- Joins the two rims of a pair of spectacles over the nose, and gives the front some spring when the head spreads the sides.
- Datum: the middle of the frame. The bridge runs level between two steel collars whose mouths are about 11 mm apart, face to face and in line.
- Each collar has a round socket, 1.15 mm in bore and 2.3 mm deep. Its wall can be squeezed inward.
- A jig sets the distance between the rims, so the bridge must not bottom in the sockets.
- Load: 0.6 N outward at each ear, 109 mm behind: 65 N mm about a vertical axis. It may not take a set.
- Worn against sweating skin; the buyer wants this piece dark blue.
- 20,000 a year.

The sockets allow a wire of 1.1 mm, and 65 N mm bends that to 500 MPa. Cold-drawn 316 would be at its yield, so I take 301 stainless spring wire, good for about 1200 MPa. Over the 11 mm between the collars it lets the front open by 65 × 11 / (190,000 × 0.072) = 0.052 rad, about 3°, which is the spring wanted.

Welding would soft-anneal it just where it bends, so it is held by crimping. Near each end two flats are ground, 1 mm long and 0.15 mm deep, for the collar to be squeezed into. They face up and down, so the bending depth stays whole and the stress there is only 535 MPa.

The piece is cut straight, about 15 mm long, which leaves 0.3 mm free at the bottom of each socket. It is plated, then lacquered blue.

The part in FreeCAD (millimetres):

```python
"""Bridge. The origin is its middle; x runs along the wire, y up and z forward."""

import FreeCAD as App
import Part
from FreeCAD import Vector

NOTCH_AT, NOTCH_L, NOTCH_DEPTH = 0.9, 1.0, 0.15  # two flats near a spring wire's end, into which its socket is crimped
BLUE_D = 1.1
BRIDGE_L = 15.072  # from end to end, inside the collars' sockets

d = BLUE_D
notch_x = BRIDGE_L / 2 - NOTCH_AT
notch_y = d - NOTCH_DEPTH

wire = Part.makeCylinder(d / 2, BRIDGE_L, Vector(-BRIDGE_L / 2, 0, 0), Vector(1, 0, 0))

notches = [
    Part.makeBox(NOTCH_L, d, NOTCH_L, Vector(x - NOTCH_L / 2, y - d / 2, -NOTCH_L / 2))
    for x in (-notch_x, notch_x)
    for y in (-notch_y, notch_y)
]

result = wire.cut(notches)
Part.show(result)
```
